Inside a laboratory shaker, a 24 V supply and a mains inlet stand below a deck on which liquid may be spilled. This part keeps drips off them.

- Datum: middle of the rear edge of a steel shelf's top face; x to the right, y forward along the shelf. The shelf is 210 mm wide, 20 mm long and falls 8 degrees forward.
- The shelf has M4 threads at x = +-85, y = 11.
- Cover everything from x = -119.5 to 96 and forward to y = 98.
- Liquid must leave at the front, away from the inlet at the rear.
- Two vertical shafts, 14 mm thick, stand at x = +-71, 120 mm in front of the datum. Weights sweep 26.5 mm round them, from 7 mm below the datum upward.
- A four-wire lead passes the right edge near y = 50 and has to be secured there.
- Metal near mains must be earthed through the shelf.
- 2,000 a year.

The guard carries only its own weight and a cable, but it must be earthed and cover 216 x 98 mm. Galvanised steel, 1 mm thick, does this: it is earthed through its screws and needs no coating. It is cut flat by laser and gets two folds.

I make it 228 mm wide and 104 mm long, which overlaps the covered area by 5 mm or more at each side and 6 mm in front. Lips 12 mm high on the left and right keep liquid from running off sideways and stiffen the long sheet. The front stays open, so the 8 degree slope drains it there. The front edge ends about 10 mm short of the shafts and passes about 5 mm under the turning weights.

Two 4.5 mm holes take the M4 screws. A 6 x 2.5 mm slot in the right lip, 50 mm forward, takes a cable tie for the lead.

The model, in OpenSCAD:

```openscad
// Splash guard. A channel that reaches forward from the shelf's rear edge; a cable tie passes the slot in its right lip.
// The origin is the brief's datum, but y points to the rear here, so forward is -y; z is up from the shelf's top face.

$fn = 96;
eps = 0.01;

M4_CLEAR = 4.5;
GUARD_X = [-127, 101];  // it covers supply, terminals and inlet
GUARD_L = 104;
GUARD_T = 1;
GUARD_LIP = 12;
GUARD_SCREWS = [[-85, -11], [85, -11]];  // from the shelf's rear edge
TIE_SLOT = [6, 2.5];
TIE_AT = [-50, 7.5];

module rounded_rectangle(size, r) {
    offset(r = r) offset(delta = -r) square(size, center = true);
}

module slot(size) {
    hull()
        for (side = [-1, 1])
            translate([side * (size[0] - size[1]) / 2, 0]) circle(d = size[1]);
}

module channel_profile() {
    width = GUARD_X[1] - GUARD_X[0];
    intersection() {
        translate([(GUARD_X[0] + GUARD_X[1]) / 2, GUARD_LIP])
            difference() {
                rounded_rectangle([width, 2 * GUARD_LIP], 2 * GUARD_T);
                rounded_rectangle([width - 2 * GUARD_T, 2 * (GUARD_LIP - GUARD_T)], GUARD_T);
            }
        translate([GUARD_X[0] - 1, -1]) square([width + 2, GUARD_LIP + 1]);
    }
}

difference() {
    rotate([90, 0, 0]) linear_extrude(GUARD_L) channel_profile();

    for (at = GUARD_SCREWS)
        translate([at[0], at[1], -eps]) cylinder(d = M4_CLEAR, h = GUARD_T + 2 * eps);

    translate([GUARD_X[1] - GUARD_T - eps, TIE_AT[0], TIE_AT[1]])
        rotate([90, 0, 90]) linear_extrude(GUARD_T + 2 * eps) slot(TIE_SLOT);
}
```
